Along each side of the print bed runs a 200 W quartz lamp that heats the powder from above. Behind it we want a reflector that turns the light from its back toward the bed, without shading any of the bed.

Take the bed's middle, at the deck's top, as datum. The bed reaches 82.5 mm to each side. The lamp's axis is 131 mm out and 124 mm up, parallel to the bed's edge; the tube is 11 mm thick and 14 mm at its ends. The reflector is carried between two end plates of stainless steel 304, with inner faces 246 mm apart. They cover 112 to 180 mm out at this height, up to 185 mm. The lamp housing's back is 177 mm out, and a second lamp lies at 152 mm out, 76 mm up.

The oven holds nitrogen at about 175 °C, and the sheet beside the lamp gets hotter. There is no load but its own weight. Two per printer make 3,000 a year.

Bare 304 sheet, 1 mm thick, stands the lamp's heat without a coating that could burn off over the powder, and it can be welded to the end plates. It is laser-cut, given two bends and passivated. Three flat faces make a trough round the lamp; a curved one would need a forming tool.

The faces stay 11.5 to 12 mm from the tube, so the wider lamp ends pass too. The length is 246 mm, from plate to plate.

The two lips differ. The upper one reaches 17 mm past the lamp's axis toward the bed and sends light down. The lower one reaches only 6 mm past it. A ray from the lamp's axis over its edge meets the deck 92 mm from the middle, beyond the bed's edge at 82.5 mm. If it were as long as the upper lip, it would shade about the outer 44 mm of the bed.

CAD program (CadQuery, mm):

```python
"""Lamp reflector."""

import cadquery as cq

LINER_T = 1
BANK_HALF = 123
LAMPS = [(131, 124), (152, 76)]
Z = cq.Vector(0, 0, 1)


def folded(path, thickness):
    """The section of a bent sheet that lies to the left of its path, with sharp bends."""
    points = [cq.Vector(*p) for p in path]
    ways = [(b - a).normalized() for a, b in zip(points, points[1:])]
    far = []
    for point, before, after in zip(points, [ways[0], *ways], [*ways, ways[-1]]):
        other = point + Z.cross(before + after) * (thickness / (1 + before.dot(after)))
        far.append((other.x, other.y))
    return path + far[::-1]


x, z = LAMPS[0]
reflector = (
    cq.Workplane("XZ", origin=(0, BANK_HALF, 0))
    .polyline(folded([(x - 6, z - 21), (x + 18, z - 14), (x + 18, z + 14), (x - 17, z + 24)], LINER_T))  # the short lip leaves the whole bed lit
    .close()
    .extrude(2 * BANK_HALF)
)

# the two bends, inside and outside
reflector = reflector.edges("|Y").edges(">>X[-2]").fillet(LINER_T)
reflector = reflector.edges("|Y").edges(">X").fillet(2 * LINER_T)

result = reflector
```
